- Carries a rubber tyre on the gearmotor shaft of a small combat robot, two wheels per robot, two hubs a year.
- Distances run outward from the robot's side wall.
- Shaft: 3 mm diameter, 2.5 over its flat, ending at 7.7.
- Two screw heads, 4.5 either side of the shaft's axis, stand 1.3 off the wall. The turning hub must not touch them.
- The tyre is formed directly round the hub: 36 outside diameter, from 2 to 10 off the wall, with a skin 0.8 thick over the hub's outer face, open inside 21 diameter. It must neither turn on the hub nor peel off sideways.
- Torque: 0.025 N m with the motor stalled.
- The wheel is exposed to direct blows from spinning weapons.
- A wheel must come off again for repair.

Blows, not torque, size this hub. Powder-printed PA12 gives where a brittle plastic snaps, and two pieces a year justify no mould.

The hub is 7.2 wide. Its D bore is 5.7 deep, so the shaft's end stops it 2 off the wall and 0.7 clear of the screw heads. A sintered bore scatters too much for a press fit, so it has 0.1 of play: the flat drives and a drop of glue retains. A 2 mm hole through the end vents the glue, and later lets a pin push the shaft out.

Three spokes, 3.2 wide, deepen from 3 at the rim to the full 7.2 at the 7 mm boss, where a side blow bends them most. Between them the hub is open, to save mass.

Eighteen teeth on the 28 rim, 1.5 high, stop the tyre from turning. A V groove 1.2 deep round the teeth holds it sideways.

The model, in FreeCAD:

```python
"""Hub. z runs outward from its inner face, which lies 2 off the robot's side wall; WHEEL_X and MOTOR_X (the gearbox face) count from the robot's middle."""

import FreeCAD as App
import Part
from FreeCAD import Vector

BOX_W = 108
LEAD_IN = 0.3
TYRE_W = 8
TYRE_SKIN = 0.8
WHEEL_X = 56  # inner face
HUB_W = TYRE_W - TYRE_SKIN
HUB_OPEN_D, HUB_RIM_D, HUB_BOSS_D = 20, 28, 7
HUB_RIM_T, HUB_FACE_T, HUB_SPOKE_T = 1.2, 1, 3  # the spokes deepen from the rim to the boss's whole length
SPOKES, SPOKE_W = 3, 3.2
KEYS, KEY_H, KEY_W = 18, 1.5, 2  # teeth that key the tyre
KEY_GROOVE = 1.2  # round the teeth; it keeps the tyre from peeling sideways
HUB_PLAY, KNOCK_OUT = 0.1, 2  # room for the glue on the D shaft; the hole vents it, and a pin through the hole pushes the wheel off
N20_SHAFT, N20_FLAT, N20_SHAFT_L = 3, 2.5, 9.3  # the length counts from the gearbox face
MOTOR_SEAT = 1.6
MOTOR_X = BOX_W / 2 - MOTOR_SEAT
O, Z = Vector(0, 0, 0), Vector(0, 0, 1)


def hub_blank():
    """The hub's outside, which the tyre is cast round: a drum with a ring of grooved teeth."""
    tip = HUB_RIM_D / 2 + KEY_H
    drum = Part.makeCylinder(HUB_RIM_D / 2, HUB_W)
    key = Part.makeBox(2 * KEY_H, KEY_W, HUB_W, Vector(HUB_RIM_D / 2 - KEY_H, -KEY_W / 2, 0))
    keys = [key.rotated(O, Z, i * 360 / KEYS) for i in range(KEYS)]
    blank = drum.multiFuse(keys).removeSplitter()
    groove = Part.makePolygon([
        Vector(tip - KEY_GROOVE, 0, HUB_W / 2),
        Vector(tip + KEY_GROOVE, 0, HUB_W / 2 - 2 * KEY_GROOVE),
        Vector(tip + KEY_GROOVE, 0, HUB_W / 2 + 2 * KEY_GROOVE),
        Vector(tip - KEY_GROOVE, 0, HUB_W / 2),
    ])
    return blank.cut(Part.Face(groove).revolve(O, Z, 360))


blank = hub_blank()
bore, depth, rim = (N20_SHAFT + HUB_PLAY) / 2, MOTOR_X + N20_SHAFT_L - WHEEL_X, HUB_RIM_D / 2 - HUB_RIM_T / 2

profile = [(0, 0), (HUB_BOSS_D / 2, 0), (rim, HUB_W - HUB_SPOKE_T), (rim, HUB_W), (0, HUB_W), (0, 0)]
spoke = Part.Face(Part.makePolygon([Vector(x, -SPOKE_W / 2, z) for x, z in profile]))
spoke = spoke.extrude(Vector(0, SPOKE_W, 0))

hub = blank.cut(Part.makeCylinder(HUB_RIM_D / 2 - HUB_RIM_T, HUB_W - HUB_FACE_T))
hub = hub.cut(Part.makeCylinder(HUB_OPEN_D / 2, HUB_W))
hub = hub.multiFuse([spoke.rotated(O, Z, 90 + i * 360 / SPOKES) for i in range(SPOKES)]).removeSplitter()
hub = hub.fuse(Part.makeCylinder(HUB_BOSS_D / 2, HUB_W)).removeSplitter()

# D bore for the N20 shaft, whose end stops the hub clear of the face screws
flat = Part.makeBox(N20_SHAFT, N20_SHAFT, depth, Vector(-N20_SHAFT / 2, N20_FLAT + HUB_PLAY - bore, 0))
hub = hub.cut(Part.makeCylinder(bore, depth).cut(flat))
hub = hub.cut(Part.makeCylinder(KNOCK_OUT / 2, HUB_W))
hub = hub.cut(Part.makeCone(bore + LEAD_IN, 0, bore + LEAD_IN))

result = hub.removeSplitter()
Part.show(result)
```
